This piece joins a drone camera's cradle to the motor that tilts it. Datum: the tilt axis on the motor's face, x to the rear and y down, camera level.

The motor has four M3 threads on a 30 mm circle at 45°. Leads leave its centre through a bush for a 14 mm hole. The cradle's upright is 36 mm wide and centred at x = −38. It has a vertical slot for two M4 screws, at y = −4 and 20, and slides on your piece to set the camera's height.

A motion sensor, 22 × 16 mm, must ride on the piece, on the side away from the motor. Tilt runs from 30° up to 90° down. A fixed post with an 8 mm rubber sleeve stands at x = 48, y = 0 on the motor's side, and has to stop the piece just past either end. The stops' posts are 6 mm, with M3 threads.

In a pull-out the camera applies 5.8 N m, bending or twisting the piece according to tilt. Eighty a year.

A flat 5 mm plate in 6061-T6 carries all of this. It is laser-cut, and its two M4 holes are tapped in a jig.

Towards the front a pad 40 mm high backs the cradle's full width and keeps it square as it slides. The worst case is the camera looking down, when the load bends the plate. Through the two M4 holes 32 mm of section remains: 6 × 5,800 / (32 × 5²) = 44 MPa, far below yield.

Two ears reach out to the stop's 48 mm radius, at −40° and 100°, each 10° past the travel. A 6 mm post meets the 8 mm sleeve when their centres are 7 mm apart, or 8.4°, so the plate stops 1.6° beyond its range.

One ear is 12 mm wide. The other is 18, so it also seats the 16 mm wide sensor between the motor's screws and the post's.

The part in CadQuery (millimetres):

```python
"""Tilt plate. Lies on the tilt motor's rotor, with x to the rear and y down. The cradle slides on its pad, and the sensor sits on its wide ear."""

import math
import cadquery as cq


def sin(degrees):
    return math.sin(math.radians(degrees))


def cos(degrees):
    return math.cos(math.radians(degrees))


def polar(radius, degrees):
    return radius * cos(degrees), radius * sin(degrees)


M4 = 4
M3_CLEAR = 3.2
BOOM_ANGLES = (45, 135, 225, 315)  # of the motor's four screws
GIMBAL_PCD = 30
LOOM_HOLE = 14
LUG_T = 5
LUG_W = 42
TILT_RANGE = [-30, 90]
END_POST_R = 48
END_EAR_W = 12
END_ANGLE = 10
CRADLE_W = 36
CRADLE_Y = -38
CRADLE_SCREW_DROP, SLIDE_PITCH = 8, 24  # two screws clamp each slide
IMU_SEAT_W = 18
CRADLE_SCREWS = [(CRADLE_Y, CRADLE_SCREW_DROP + sign * SLIDE_PITCH / 2) for sign in (1, -1)]
TILT_EARS = (TILT_RANGE[0] - END_ANGLE, TILT_RANGE[1] + END_ANGLE)
GIMBAL_SCREWS = [polar(GIMBAL_PCD / 2, a) for a in BOOM_ANGLES]


def holes(points, d):
    """Cutter for round holes through the plate."""
    return cq.Workplane("XY").pushPoints(points).circle(d / 2).extrude(LUG_T)


def motor_face_holes():
    """Screw and loom holes for a gimbal motor."""
    return holes(GIMBAL_SCREWS, M3_CLEAR).union(holes([(0, 0)], LOOM_HOLE))


def ear(angle, width=END_EAR_W):
    """An arm that carries an end stop's post."""
    return (
        cq.Workplane("XY")
        .pushPoints([polar(END_POST_R / 2, angle)])
        .slot2D(END_POST_R + width, width, angle)
        .extrude(LUG_T)
        .cut(holes([polar(END_POST_R, angle)], M3_CLEAR))
    )


pad = (
    cq.Workplane("XY")
    .box(CRADLE_W / 2 - CRADLE_Y, LUG_W - 2, LUG_T, centered=(False, True, False))
    .edges("|Z")
    .fillet(6)
    .translate((CRADLE_Y - CRADLE_W / 2, CRADLE_SCREW_DROP, 0))
)

plate = (
    cq.Workplane("XY")
    .circle(LUG_W / 2)
    .extrude(LUG_T)
    .union(pad)
    .union(ear(TILT_EARS[0], IMU_SEAT_W))
    .union(ear(TILT_EARS[1]))
    .cut(motor_face_holes())
    .cut(holes(CRADLE_SCREWS, M4))
)

result = plate
```
